The lift motor and cables in a dispenser's tower need a cover over the top and rear that a technician can take off. Datum: the tower's front face, foot and centreline.

1. Two side walls, 8 mm thick, stand with their outer faces 68 mm apart. Their top edges are at z = 173.5 and their rear edges at y = 120.5, with a 3 mm radius where these meet.
2. The front plate's rear face is at y = 6, and its top at z = 175. The cover should finish level with it.
3. M3 threads in the rear edges: x = ±30, z = 40 and 84.
4. Cables enter at the rear below z = 25.
5. It takes a hand's push, no working load, and rides along at 330 mm/s.
6. 100 a year.

Top and rear meet in one edge, so one sheet with one bend does both jobs. The step between the walls and the front plate sets the thickness at 1.5 mm. In 5052 it bends without cracking at an inside radius of 2.5 mm. The walls' 3 mm corners clear that bend, so the sheet lies flat on both edges.

The top starts 0.2 mm behind the front plate. The rear leg ends at z = 25 and leaves the cable entry open. Its width is the tower's 68 mm, with no side flanges, because the walls already close the sides.

Four M3 screws in 3.4 mm holes hold the rear leg. The top has none: it rests on the walls and is held down by the bend. A technician takes out four screws from one side and draws the cover off to the rear.

CAD program (CadQuery, mm):

```python
"""Tower cover."""

import cadquery as cq

CLEAR = {2: 2.4, 2.5: 2.9, 3: 3.4, 4: 4.5, 5: 5.5}
TOWER_W = 68
TOWER_H = 175
TOWER_DEPTH = 122
TOWER_R = 4
SPINE_T = 6
TOWER_SIDE_T = 8
COVER_T = 1.5
SLANT = (92, 25)
TOWER_SIDE_X = (TOWER_W - TOWER_SIDE_T) / 2
COVER_SCREWS = (40, 84)

TOWER_COVER_SCREWS = [(sx * TOWER_SIDE_X, z) for sx in (-1, 1) for z in COVER_SCREWS]

inside = (
    cq.Workplane("YZ")
    .rect(TOWER_DEPTH - COVER_T, TOWER_H - COVER_T, centered=False)
    .extrude(TOWER_W / 2, both=True)
    .edges(">Y and >Z")
    .fillet(TOWER_R - COVER_T)
)

cover = (
    cq.Workplane("YZ")
    .moveTo(SPINE_T + 0.2, SLANT[1])
    .rect(TOWER_DEPTH - SPINE_T - 0.2, TOWER_H - SLANT[1], centered=False)
    .extrude(TOWER_W / 2, both=True)
    .edges(">Y and >Z")
    .fillet(TOWER_R)
    .cut(inside)
    .copyWorkplane(cq.Workplane("XZ", origin=(0, TOWER_DEPTH, 0)))
    .pushPoints(TOWER_COVER_SCREWS)
    .circle(CLEAR[3] / 2)
    .cutBlind(COVER_T)
)

result = cover
```
